- Holds two clamping fingers, opposite each other, on the spindle of an indexing head that hangs over the sheet.
- Datum: spindle axis and flange face; the fingers lie along x.
- Flange: 42 mm across, pilot 16 mm and 2 mm high. The spindle is hollow; its 8 mm bore opens in the pilot. Four M6 threads on a 30 mm circle at 45° to x, 7 mm deep. Two 6 mm dowels on the same circle, on y, stand 7 mm out.
- The unit's shaft seal, 52 mm across, sits in a fixed collar 1 mm behind the flange face.
- Fingers: seats 20 mm wide. At x ±27 each has an M6 screw reaching up to 12 mm in; 14 mm either side of it along x are 5 mm dowels, 10 mm deep, which stay in this part.
- Load: 800 N toward the flange at 63.5 mm radius; turning torque 4 N m.
- Weld spatter. 100 a year.

Stiffness under the finger matters most, since any bend costs clamping force. I mill the carrier from C45, 14 mm thick, which also takes the 12 mm of finger screw.

Two lugs, 20 mm wide like the fingers, reach to 49 mm. The weakest place is the outer dowel hole at 41 mm: 800 N × 22.5 mm = 18 N m on (21 - 5) x 14 mm gives 34 MPa. Between the lugs a 78 mm disc covers the seal and shields it from spatter.

The 16 mm pilot centres the part. Both flange dowels therefore lie in slots, long in the line of the pair, and only stop rotation; round holes would fight the pilot.

The four flange screws are sunk 8.5 mm, which leaves 5.5 mm under their heads. M6 x 12 screws then use 6.5 mm of the flange's 7 mm. The heads lie below the surface, so the fingers' seats can pass over them.

The model, in CadQuery:

```python
"""Upper carrier. z is the spindle's axis and points into the unit; the flange face lies at z = -5, and the carrier reaches from there to z = -19."""

import math
import cadquery as cq

CLEAR = {3: 3.4, 4: 4.5, 5: 5.5, 6: 6.6, 8: 9, 10: 11, 12: 13.5}
SINK = {3: 6, 4: 8, 5: 10, 6: 11, 8: 14}  # counterbores
LEAD = 0.5  # lead-in chamfers
TIGHT = 0.02
DOWEL_SLIDE = 1  # a dowel's slot is so much longer than it is wide
SPINDLE_BORE = 8
FLANGE_Z = -5
PILOT_D = 16
PILOT_H = 2
FLANGE_PCD = 30
FLANGE_SCREWS = [(FLANGE_PCD / 2 * math.cos(math.radians(a)), FLANGE_PCD / 2 * math.sin(math.radians(a))) for a in (45, 135, 225, 315)]
FLANGE_DOWELS = [(0, -FLANGE_PCD / 2), (0, FLANGE_PCD / 2)]
DISC_D, CARRIER_SEAT = 78, 5.5
CARRIER_SLOT_DEEP = 7.5
DOWEL_SPAN = 14
UPPER_T = 14
UPPER_LUG = 49
UPPER_SCREW_R = 27
FINGER_W = 20
SIDES = (-1, 1)


def carrier(thickness, lugs, blend):
    """A disc with two lugs, on the spindle's pilot, four screws and two dowels."""
    return (
        cq.Workplane("XY", origin=(0, 0, FLANGE_Z))
        .circle(DISC_D / 2)
        .extrude(-thickness)
        .polyline(lugs)
        .close()
        .extrude(-thickness)
        .edges("|Z and (not <X) and (not >X)")
        .fillet(blend)
        .pushPoints([(0, 0)])
        .hole(PILOT_D, PILOT_H + 0.5)
        .faces(">Z")
        .edges(cq.selectors.RadiusNthSelector(0))
        .chamfer(LEAD)
        .pushPoints([(0, 0)])
        .hole(SPINDLE_BORE + 1)
        .faces("<Z")
        .workplane(origin=(0, 0, 0))
        .pushPoints(FLANGE_SCREWS)
        .cboreHole(CLEAR[6], SINK[6], thickness - CARRIER_SEAT)
        .faces(">Z")
        .workplane(origin=(0, 0, 0))
        .pushPoints(FLANGE_DOWELS)  # the pilot centres it, so both dowels only clock it
        .slot2D(6 + DOWEL_SLIDE, 6, 90)
        .cutBlind(-CARRIER_SLOT_DEEP)
    )


x, y = UPPER_LUG, FINGER_W / 2
result = (
    carrier(UPPER_T, [(-x, -y), (x, -y), (x, y), (-x, y)], 9)
    .pushPoints([(s * UPPER_SCREW_R, 0) for s in SIDES])
    .hole(6)
    .pushPoints([(s * UPPER_SCREW_R + a * DOWEL_SPAN, 0) for s in SIDES for a in SIDES])
    .hole(5 - TIGHT)
)
```
